- Covers the left headlamp of a robotic mower and fills that corner of its body.
- Datum: midpoint between two fixing screws on the body's lamp shelf; x along the screws' line, z up from the shelf.
- Screws: 2.9 mm thread-forming, from below, at x ±33.5 mm. A lamp housing 1.6 mm thick lies between shelf and lens; toward the mower's middle its front part ends at x -40.
- The body opening is a curved band about 160 mm long. On the outer surface its lower edge climbs from about z 13 at the inner end to z 20 at the outer. The body frame bounds it in front, with an edge that leans outward by 0.6° as it rises; the top cover bounds it behind, with an upright edge. The lens must lie flush with the panels round it, at a gap of 0.8 mm.
- Four white LEDs behind it shine forward from about z 13.
- Knocks from branches and walls; sun, rain, hose.
- 30,000 a year.

Light must pass and the corner takes knocks, so the lens is clear, UV-stabilised polycarbonate, with the body's own 4 mm wall and curvature. Flush surfaces leave no ledge for grass.

Its outline begins at z 4.8, below the wall's lowest edge at about z 8. All its edges lean outward by 0.6° as they rise, so the mould's lower half forms them all and the lens lifts out of it. In front the outline is drawn 0.8 mm inside the opening, and the gap stays at 0.8 mm, because the frame's edge leans alike. With edges that lean inward, the gap would grow to between 1.0 and 1.15 mm at the surface, up to 0.35 mm too wide.

The top cover's edge is upright, so the lens leans toward it, by 0.1 mm at the surface where that edge is lowest and by 0.3 mm where it is highest. There the outline starts 1.0 mm inside the opening, which leaves a gap of 0.9 to 0.7 mm at the surface. From 0.8 mm it would close to 0.5 mm.

Two bosses of 6 mm hang down to z 1.6 and stand on the lamp housing. One screw through shelf and housing into each boss clamps all three parts, and no screw head shows from outside.

A gate mark on clear plastic would be seen. I add a pin, 2.4 mm at its tip, that hangs from the underside near the inner end, at x -45 where the housing leaves the shelf bare, and fill the lens through it. The mark then lies at the pin's tip, hidden just above the shelf.

CAD program (build123d, mm):

```python
"""Left lens, drawn where it sits on the mower: z is up from the lawn, and the nose points to -y.
The brief's datum lies at (186.5, -428, 158), and its x axis is turned by 31.5 degrees from x here."""

import math
from functools import cache
from itertools import accumulate
from build123d import *

SUB = Mode.SUBTRACT
SIDES = (-1, 1)
PILOT = 3.3
BOSS = 8.5
SMALL_PILOT = 2.3
SMALL_BOSS = 6
WALL = 4
GAP = 0.8
SEAM_DRAFT = 0.6
SKIN = (
    (1.0, ((0, -505, 30), (0, -501, 110, 9), (0, -498, 135, 9), (0, -494, 164, 7), (0, -470, 194, 22), (0, -412, 227, 50), (0, -334, 244, 20), (0, -266, 294, 14), (0, -240, 294, 9), (0, -222, 295, 9), (0, -200, 296))),
    (1.0, ((58, -501, 30), (57, -497, 110, 9), (56, -494, 135, 9), (55, -490, 164, 7), (50, -467, 193, 22), (42, -410, 226, 50), (34, -334, 246, 20), (25, -266, 295, 14), (20, -240, 294, 9), (14, -221, 295, 9), (6, -199, 296))),
    (1.0, ((117, -490, 30), (114, -484, 110, 9), (113, -481, 135, 9), (111, -476, 164, 7), (102, -454, 191, 22), (86, -402, 223, 50), (71, -330, 246, 20), (50, -263, 294, 14), (36, -236, 293, 9), (25, -217, 295, 9), (11, -196, 296))),
    (1.0, ((178, -468, 30), (173, -463, 110, 9), (171, -460, 135, 9), (169, -455, 165, 7), (156, -433, 192, 22), (124, -382, 224, 50), (90, -313, 243, 20), (63, -250, 293, 14), (43, -226, 293, 9), (30, -208, 295, 9), (14, -190, 296))),
    (1.0, ((238, -439, 30), (231, -433, 110, 9), (229, -431, 135, 9), (224, -425, 166, 7), (206, -405, 194, 22), (156, -358, 227, 50), (101, -292, 240, 20), (68, -234, 294, 14), (47, -212, 294, 9), (32, -196, 296, 9), (16, -181, 297))),
    (1.0, ((268, -392, 30), (261, -389, 110, 9), (258, -388, 135, 9), (251, -385, 170, 7), (229, -368, 199, 22), (172, -326, 233, 45), (112, -270, 239, 20), (72, -216, 295, 14), (50, -196, 295, 9), (34, -183, 296, 9), (17, -171, 297))),
    (1.0, ((271, -325, 30), (264, -325, 115, 9), (262, -325, 138, 9), (258, -325, 177, 7), (232, -318, 204, 22), (175, -284, 238, 35), (122, -246, 238, 20), (76, -198, 295, 14), (53, -180, 296, 9), (36, -170, 297, 9), (18, -160, 298))),
    (0.9, ((272, -258, 30), (265, -260, 118, 8), (261, -260, 130, 8), (258, -260, 183, 7), (228, -263, 207, 20), (172, -241, 239, 22), (131, -218, 237, 20), (79, -180, 295, 14), (56, -164, 297, 9), (37, -156, 298, 9), (18, -148, 298))),
    (0.7, ((269, -205, 30), (261, -222, 123, 8), (235, -223, 138, 8), (226, -225, 185, 7), (201, -220, 204, 20), (166, -205, 227, 20), (135, -190, 239, 18), (81, -160, 296, 14), (58, -148, 297, 9), (38, -142, 299, 9), (18, -136, 299))),
    (0.4, ((264, -165, 30), (259, -190, 128, 8), (202, -194, 158, 8), (190, -196, 185, 7), (171, -183, 202, 18), (156, -171, 225, 18), (133, -160, 252, 18), (85, -140, 297, 14), (61, -130, 298, 9), (39, -126, 300, 9), (17, -122, 300))),
    (0.4, ((254, -131, 30), (245, -165, 126, 8), (197, -167, 152, 8), (189, -163, 191, 7), (171, -154, 214, 14), (151, -144, 245, 14), (131, -132, 272, 10), (87, -118, 299, 14), (64, -110, 300, 9), (40, -106, 302, 9), (12, -104, 302))),
    (0.3, ((255, -100, 30), (251, -110, 128, 8), (249, -108, 165, 8), (243, -91, 262, 7), (226, -89, 281, 10), (182, -88, 300, 12), (134, -100, 268, 10), (88, -92, 300, 14), (60, -82, 302, 9), (34, -80, 304, 9), (-2, -80, 304))),
    (0.6, ((256, -62, 30), (252, -64, 128, 8), (250, -66, 180, 8), (247, -66, 286, 7), (242, -61, 306, 9), (194, -62, 314, 12), (134, -64, 271, 10), (89, -62, 301, 14), (56, -50, 305, 9), (28, -47, 306, 9), (-6, -47, 307))),
    (0.6, ((256, -20, 30), (252, -20, 128, 8), (250, -20, 190, 8), (246, -20, 288, 7), (242, -20, 306, 9), (194, -20, 315, 12), (134, -20, 274, 10), (91, -20, 300, 14), (68, -22, 300, 9), (44, -18, 263, 8), (-6, -17, 261))),
    (0.5, ((255, 55, 30), (251, 55, 128, 8), (249, 55, 190, 8), (244, 58, 286, 7), (240, 58, 306, 9), (190, 63, 318, 12), (136, 55, 275, 12), (98, 55, 291, 14), (81, 56, 294, 9), (62, 55, 260, 8), (8, 50, 258))),
    (0.9, ((232, 108, 30), (229, 108, 128, 8), (227, 108, 188, 8), (223, 107, 250, 7), (217, 113, 271, 12), (181, 125, 292, 16), (137, 119, 271, 16), (109, 115, 280, 14), (93, 113, 280, 9), (78, 108, 257, 8), (24, 92, 255))),
    (0.9, ((190, 150, 30), (200, 157, 128, 8), (205, 158, 180, 8), (203, 157, 204, 7), (199, 163, 222, 14), (170, 173, 253, 18), (136, 170, 260, 16), (106, 164, 265, 16), (82, 161, 268, 9), (67, 152, 256, 7), (24, 118, 254))),
    (0.9, ((151, 198, 30), (167, 201, 128, 8), (175, 205, 168, 14), (172, 203, 194, 14), (165, 202, 207, 14), (145, 200, 229, 18), (120, 195, 244, 16), (93, 187, 257, 16), (66, 176, 266, 9), (56, 163, 256, 7), (18, 128, 254))),
    (1.0, ((85, 208, 30), (95, 218, 120, 8), (100, 234, 162, 14), (99, 231, 194, 14), (95, 227, 210, 14), (84, 217, 228, 18), (68, 206, 243, 16), (52, 194, 256, 16), (36, 179, 267, 9), (30, 166, 256, 7), (10, 132, 254))),
    (1.0, ((0, 209, 30), (0, 221, 120, 8), (0, 238, 162, 14), (0, 236, 194, 14), (0, 231, 210, 14), (0, 220, 229, 18), (0, 207, 243, 16), (0, 196, 257, 16), (0, 180, 266, 9), (0, 167, 256, 7), (0, 133, 254))),
)
OPENING = [(-20, -53), (46, -50, 14), (72, -67), (86, 52, 14), (112, 52, 10), (120, -60, 999), (121, -134, 20), (143, -160, 200), (184, -194, 200), (228, -227, 90),
           (254, -262, 70), (252, -352, 200), (234, -404, 80), (190, -438, 200), (131, -462), (112, -490), (-20, -510)]
LAMP_SEAM = [(262, -345), (236, -362, 6), (222, -399, 70), (184, -428, 200), (140, -448, 6), (130, -466), (150, -500), (280, -420)]
TOOTH_Z = 162
LAMP_SHELF_Z = 158
LAMP_AT, LAMP_TURN, LAMP_PITCH = (186.5, -428), 31.5, 67
LAMP_WALL = 1.6
LENS_GATE = (147, -450, LAMP_SHELF_Z + 0.6)  # tip of the pin that the lens is filled through
LENS_INSET = 0.2  # room for the lens to lean toward the top cover's upright edge


def polar(r, angle, *radius):
    return (r * math.cos(math.radians(angle)), r * math.sin(math.radians(angle)), *radius)


def grown(corners, by):
    """An outline moved outward."""
    points = [Vector(c[0], c[1]) for c in corners]
    turn = math.copysign(1, sum(a.cross(b).Z for a, b in zip(points, points[1:] + points[:1])))
    moved = []
    for k, corner in enumerate(corners):
        a, b = (points[k] - points[k - 1]).normalized(), (points[(k + 1) % len(points)] - points[k]).normalized()
        p = points[k] + Vector(a.Y + b.Y, -a.X - b.X) * (turn * by / (1 + a.dot(b)))
        moved.append((p.X, p.Y, *(max(r + by * math.copysign(1, turn * a.cross(b).Z), 0.3) for r in corner[2:])))
    return moved


def outline(corners):
    """A closed wire of lines and tangent arcs."""
    points, bends = [Vector(c[0], c[1]) for c in corners], []
    for k, (p, corner) in enumerate(zip(points, corners)):
        a, b = points[k - 1] - p, points[(k + 1) % len(points)] - p
        half = math.radians(a.get_angle(b)) / 2
        if len(corner) < 3:
            bends.append([p])
            continue
        reach = min(corner[2] / math.tan(half), 0.48 * a.length, 0.48 * b.length)
        a, b, radius = a.normalized(), b.normalized(), reach * math.tan(half)
        bends.append([p + a * reach, p + (a + b).normalized() * (radius / math.sin(half) - radius), p + b * reach])
    return Wire([edge for k, bend in enumerate(bends) for edge in (Edge.make_line(bends[k - 1][-1], bend[0]), *([Edge.make_three_point_arc(*bend)] if bend[1:] else []))])


def Prism(corners, z0, z1, draft=0, on=Plane.XY, mode=Mode.ADD):
    """An outline extruded from z0 to z1, narrowing on the way by the draft angle."""
    foot = on.offset(z0) * outline(corners)
    if draft:
        solid = Solid.make_loft([foot, on.offset(z1) * outline(grown(corners, -abs(z1 - z0) * math.tan(math.radians(draft))))], ruled=True)
    else:
        solid = Solid.extrude(Face(foot), on.z_dir * (z1 - z0))
    add(solid, mode=mode)


def Peg(d, z0, z1, draft=0, on=Plane.XY, mode=Mode.ADD):
    """A round of diameter d at z0 that runs to z1, narrowing on the way by the draft angle."""
    foot, height = Plane(on.offset(z0).origin, on.x_dir, on.z_dir * math.copysign(1, z1 - z0)), abs(z1 - z0)
    solid = Solid.make_cone(d / 2, d / 2 - height * math.tan(math.radians(draft)), height, foot) if draft else Solid.make_cylinder(d / 2, height, foot)
    add(solid, mode=mode)


def screw_boss(tip, root, floor, small=False):
    """A drafted boss with its pilot hole, from the tip down to the floor."""
    Peg(SMALL_BOSS if small else BOSS, tip, root, -0.7)
    Peg(SMALL_PILOT if small else PILOT, tip, floor, 0.55, mode=SUB)


def faired(points, run, blends, spots):
    """Points at the spots along a polyline whose corners are eased over the blend lengths."""
    ways = [[(q - p) / (t - s) for p, q in zip(a, b)] for a, b, s, t in zip(points, points[1:], run, run[1:])]
    faired_points = []
    for s in spots:
        ramps = [(k, max(s - run[k], 0) + blends[k] * max(1 - abs(s - run[k]) / blends[k], 0) ** 3 / 6) for k in range(1, len(ways))]
        faired_points.append([points[0][i] + ways[0][i] * (s - run[0]) + sum((ways[k][i] - ways[k - 1][i]) * ramp for k, ramp in ramps) for i in range(3)])
    return faired_points


def rib(row):
    points, blends = [p[:3] for p in row], [p[3] if p[3:] else 99 for p in row]
    run = [0, *accumulate(math.dist(a, b) for a, b in zip(points, points[1:]))]
    spots = [s for a, b, p, q in zip(run, run[1:], blends, blends[1:]) for s in (a, a + min(0.8 * p, (b - a) / 4), (a + b) / 2, b - min(0.8 * q, (b - a) / 4))]
    return faired(points, run, blends, [*spots, run[-1]])


@cache
def net(ribs):
    """Poles of the surface and their inward normals, four sections to a rib. It meets the planes of its first and last rib squarely."""
    def beyond(row, end):
        axis = 0 if len({p[0] for p in end}) == 1 else 1
        return [[2 * end[0][i] - v if i == axis else v for i, v in enumerate(p)] for p in row]

    first, last, rows = ribs[0][1], ribs[-1][1], [rib(row) for _, row in ribs]
    lines = zip(beyond(rows[1], first), *rows, beyond(rows[-2], last))
    spots = [k / 4 for k in range(4 * len(ribs) - 3)]
    rows = list(zip(*(faired(line, range(-1, len(ribs) + 1), [1, *(blend for blend, _ in ribs), 1], spots) for line in lines)))
    rows = [[Vector(*p) for p in row] for row in (beyond(rows[1], first), *rows, beyond(rows[-2], last))]
    sections = []
    for before, row, after in zip(rows, rows[1:], rows[2:]):
        steps = [(b - a).normalized() for a, b in zip(row, row[1:])]
        sections.append([(p, (up + on).cross(b - a).normalized()) for a, p, b, up, on in zip(before, row, after, steps[:1] + steps, steps + steps[-1:])])
    return sections


def curve(poles):
    return Edge.make_bspline(poles, [0, 0, 0, *range(len(poles) - 2), *[len(poles) - 3] * 3], 3)


@cache
def wall(ribs, outer=0, inner=WALL):
    """The shell between two depths under a surface."""
    sections = []
    for row in net(ribs):
        a, b = ([p + normal * depth for p, normal in row] for depth in (outer, inner))
        sections.append(Wire([curve(a), Edge.make_line(a[-1], b[-1]), curve(b[::-1]), Edge.make_line(b[0], a[0])]))
    return Solid.make_loft(sections)


@cache
def room(ribs, depth=WALL / 2):
    """All that lies under the middle of that shell; it trims the bosses and the pin."""
    sections = []
    for row in net(ribs):
        a = [p + normal * depth for p, normal in row]
        corners = [a[-1], Vector(a[-1].X, a[-1].Y, 0), Vector(a[0].X, a[0].Y, 0), a[0]]
        sections.append(Wire([curve(a), *(Edge.make_line(p, q) for p, q in zip(corners, corners[1:]))]))
    return Solid.make_loft(sections)


def hanging_bosses(places, small=False):
    for x, y, z, *_ in places:
        with Locations((x, y)):
            screw_boss(z, z + 64, z + (24 if small else 35), small)


LAMP_SCREWS = [(LAMP_AT[0] + u, LAMP_AT[1] + v) for u, v in (polar(side * LAMP_PITCH / 2, LAMP_TURN) for side in SIDES)]


def lens_outline():
    """Its edges all lean outward as they rise, like the frame's, so that one half of the mould forms them."""
    with BuildPart() as seam:
        Prism(grown(LAMP_SEAM, -LENS_INSET), TOOTH_Z + GAP, 220, -SEAM_DRAFT)
        Prism(grown(OPENING, -GAP), TOOTH_Z + GAP, 220, -SEAM_DRAFT, mode=Mode.INTERSECT)
    return seam.part


@cache
def make_left_lens():
    with BuildPart() as fittings:
        hanging_bosses([(x, y, LAMP_SHELF_Z + LAMP_WALL) for x, y in LAMP_SCREWS], small=True)
        with Locations(LENS_GATE):
            Peg(2.4, 0, 40, -1)
        add(room(SKIN), mode=Mode.INTERSECT)
    with BuildPart() as lens:
        add(wall(SKIN))
        add(lens_outline(), mode=Mode.INTERSECT)
        add(fittings.part)
    return lens.part


result = make_left_lens()
```
